Inside each end of a conveyor roller, a shaft end is held at two places: by a plug at the mouth of the roller's tube, and by this part deeper inside, which keeps the shaft's inner end on the tube's axis. The tube's bore is 82 mm. The shaft's end is 29.98 mm in diameter, with a 32 mm shoulder behind it. The part travels 174 mm into the tube together with the shaft, and nobody can reach it afterwards.

A bearing 90 mm outside the plug loads the shaft with up to 1,270 N, and at one end a drive adds 20 N m of bending; the plug is the pivot, 165 mm from this part. The machine has two rollers, so 240 are needed a year.

By levers about the plug, the disc at the driven end bears (1,270 × 90 + 20,000) / 165 = 814 N, pressed sideways against the tube. At 10 mm thick that is 814 / (81.3 × 10) = 1.0 MPa, so plain S235 does, and the thickness serves mainly to hold the disc square on the shaft.

The 30 mm bore slides onto the shaft's end up to its shoulder, where the disc is welded before the pair goes in.

The outside is 81.3 mm, 0.15 mm clear all round in a bore of 81.6 mm. Even a cold-drawn tube of this size can be that tight, about 0.4 mm under in the bore, and a disc turned for exactly 82 mm would be 0.1 mm too big for it. In a bore 0.4 mm over, though, the 81.3 mm disc would be 0.55 mm clear all round and let the shaft move at the bearing by 0.55 × 90 / 165 = 0.3 mm. So 81.3 mm is the size for the tightest tube, and the discs for each batch of tube are turned 0.3 mm smaller than its tightest bore, measured over the first 175 mm from each end. In that bore the play moves the shaft at the bearing by only 0.15 × 90 / 165 = 0.08 mm. An ordinary welded tube has a seam inside, so the tube's designer is asked for cold-drawn tube without one. The plug enters the same bore with a spigot of 81.7 mm, and its designer is asked to turn that to the discs' size. A 1 mm chamfer on the leading edge guides it into the tube.

Outside and bore are turned from bar in one clamping, so they run true to each other, and the disc is parted off.

The part in FreeCAD (millimetres):

```python
"""Roller disc."""

import FreeCAD as App
import Part
from FreeCAD import Vector

TIGHTEST_BORE = 81.6  # the least in a drawn tube of 82; set it to the tightest measured in each batch
DISC_LENGTH = 10
JOURNAL_ROOT = 30


def turned(profile):
    """A profile of (radius, z) revolved about z."""
    points = [Vector(u, 0, v) for u, v in profile]
    face = Part.Face(Part.makePolygon(points + points[:1]))
    return face.revolve(Vector(0, 0, 0), Vector(0, 0, 1), 360)


r, hole = TIGHTEST_BORE / 2 - 0.15, JOURNAL_ROOT / 2
piece = turned([(hole, 0), (r - 1, 0), (r, 1), (r, DISC_LENGTH), (hole, DISC_LENGTH)])

result = piece
Part.show(result)
```
